- Holds a telescope's small mirror so that it can be spaced, tilted and centred without straining the mirror.
- Datum: the cell's underside, z = 0; plus points to the mirror.
- Mirror: aluminium, 66 mm across, with a 14 mm stub, 5 mm long, on its back. The back lies at z = 11, and an M3 thread runs up the stub.
- Hub: a 64 mm recess whose floor lies at z = -1, with a 13 mm hole in the middle. Three M3 screws, through 3.4 mm holes in the hub, pull on a 20 mm radius and three M4 screws push on 27 mm, up to 500 N a pair.
- Three side screws push inward at about z = -11.5.
- A light hood, 1.5 mm thick with a 20 mm hole, sits at z = 9.
- Mirror and hood: about 17 N at 10 g.
- 50 a year.

Each pair of screws bends whatever it grips: 500 N × 7 mm is 3.5 N m. If they gripped the mirror, its face would bend too. So they work on a separate disc, and the mirror touches it only through its stub.

The disc is 62 × 9 mm, turned from 6061 like the mirror, so both expand alike. It has three M3 threads for the pulling screws; the pushing screws bear on its flat underside.

A 12 mm stem reaches down to z = -15, where the side screws press on it. The 13 mm hole leaves it 0.5 mm each way, but the pulling screws meet the sides of their 3.4 mm holes first, so the mirror can be centred by only 0.2 mm each way.

The stub is bonded in a 14.1 mm seat whose floor is at z = 6. A screw up the stem backs the bond, its head sunk 3 mm into the stem's end. The 19.9 mm boss round the seat centres the hood and ends 0.5 mm short of the mirror's back.

The model, in build123d:

```python
"""Secondary cell. Takes the adjusting screws and the hood; z = 0 is its underside. Nothing but the mirror's stub touches it, so its bending stays out of the mirror."""

import math
from build123d import *

PUSH_GAP = 1
CENTRING = (28, 13, 7)
SECONDARY_STUB = (14, 5)
SECONDARY_SCREW_R = 20
HOOD_FLOOR = 1.5
HOOD_GAP = 0.5
HOLDER, HOLDER_STEM, HOLDER_BOSS, HOLDER_SCREW, HUB_FLOOR = (62, 9), 12, 20, (6, 3), 7  # the screws work on a cell, which holds the secondary by its stub alone
CLEAR = {2: 2.4, 2.5: 2.9, 3: 3.4, 4: 4.5, 5: 5.5}
LEAD_IN = 0.4
BOND = 0.05
CUT = Mode.SUBTRACT
UP = (Align.CENTER, Align.CENTER, Align.MIN)
MIDDLE = [(0, 0)]


def polar(r, angle, across=0):
    c, s = math.cos(math.radians(angle)), math.sin(math.radians(angle))
    return r * c - across * s, r * s + across * c


def around(r, count, start=0, at=(0, 0)):
    return [(at[0] + x, at[1] + y) for x, y in (polar(r, start + 360 * k / count) for k in range(count))]


def above(z, points=MIDDLE):
    return [Pos(x, y, z) for x, y in points]


def disc(d, z0, z1, points=MIDDLE, mode=Mode.ADD):
    with Locations(*above(z0, points)):
        Cylinder(d / 2, z1 - z0, align=UP, mode=mode)


def turned(*profile, mode=Mode.ADD):
    """Revolves (radius, z) corners about z; a third number chamfers that corner."""
    points = []
    for k, (r, z, *size) in enumerate(profile):
        here = Vector(r, z)
        points += [here + (Vector(*near[:2]) - here).normalized() * size[0] for near in (profile[k - 1], profile[(k + 1) % len(profile)])] if size else [here]
    with BuildSketch(Plane.XZ) as section:
        outline(points)
    revolve(section.sketch, Axis.Z, mode=mode)


def outline(points, mode=Mode.ADD):
    face = Face(Wire.make_polygon([Vector(p) for p in points]))
    add(face if face.normal_at().Z > 0 else -face, mode=mode)


PULL_SCREWS = around(SECONDARY_SCREW_R, 3)
STEM_END, STUB_SEAT = -PUSH_GAP - HUB_FLOOR - CENTRING[2], HOLDER[1] + HOOD_FLOOR + HOOD_GAP - SECONDARY_STUB[1]

(d, thick), stem, boss, seat, way, (head, sunk) = HOLDER, HOLDER_STEM / 2, HOLDER_BOSS / 2 - BOND, SECONDARY_STUB[0] / 2 + BOND, CLEAR[3] / 2, HOLDER_SCREW
with BuildPart() as cell:
    turned((head / 2, STEM_END), (stem, STEM_END, LEAD_IN), (stem, 0), (d / 2, 0), (d / 2, thick), (boss, thick), (boss, thick + HOOD_FLOOR, LEAD_IN), (seat, thick + HOOD_FLOOR, LEAD_IN),
           (seat, STUB_SEAT), (way, STUB_SEAT), (way, STEM_END + sunk), (head / 2, STEM_END + sunk))
    disc(3, 0, thick, PULL_SCREWS, CUT)

result = cell.part
```
